A crane's mast must come off its slewing shaft for transport, so the joint between them is bolted. Please design the lower half.

It is welded round the shaft's neck, which is 78 mm across, rises 14 mm from the underside of your part and is bevelled at the top for the weld. The mast's own flange, 15 mm thick, sits face to face on top. Six M14 bolts with 28 mm washers join the two on a 140 mm circle, one of them straight to the rear. The nuts are underneath.

The joint carries 8.0 kN·m of tipping, always forward, since it slews with the mast and its boom. Keep within 200 mm diameter. It lives outdoors in salt spray. Quantity: 1,000 a year.

Counted about the centre, the worst bolt takes 2 x 8.0 kN·m / (6 x 0.07 m) = 38 kN. An M14 of class 8.8 holds that, so six are enough.

The part is a plain disk of S355, laser cut from 15 mm plate and galvanized after welding. At 15 mm it is 1 mm thicker than the neck is tall, so the weld in the neck's bevel can be ground flush and the mast's flange still lies flat.

The diameter is 180 mm, which leaves 6 mm of plate outside the washers. The bolt holes are 15.5 mm. The centre hole is 78.4 mm, only 0.2 mm clear all round, so the neck centres the disk for welding.

The model, in FreeCAD:

```python
"""Spigot flange."""

import FreeCAD as App
import Part
from FreeCAD import Vector

NECK_D = 78
FLANGE_D = 180
FLANGE_T = 15
FLANGE_PCD = 140
FLANGE_HOLE = 15.5
FLANGE_BOLTS = 6


def make_mast_flange():
    disc = Part.makeCylinder(FLANGE_D / 2, FLANGE_T)
    holes = []
    for i in range(FLANGE_BOLTS):
        hole = Part.makeCylinder(FLANGE_HOLE / 2, FLANGE_T + 2, Vector(FLANGE_PCD / 2, 0, -1))
        hole.rotate(Vector(0, 0, 0), Vector(0, 0, 1), 90 + i * 360 / FLANGE_BOLTS)
        holes.append(hole)
    return disc.cut(holes)


bore = Part.makeCylinder((NECK_D + 0.4) / 2, FLANGE_T + 2, Vector(0, 0, -1))
flange = make_mast_flange().cut(bore)

result = flange
Part.show(result)
```
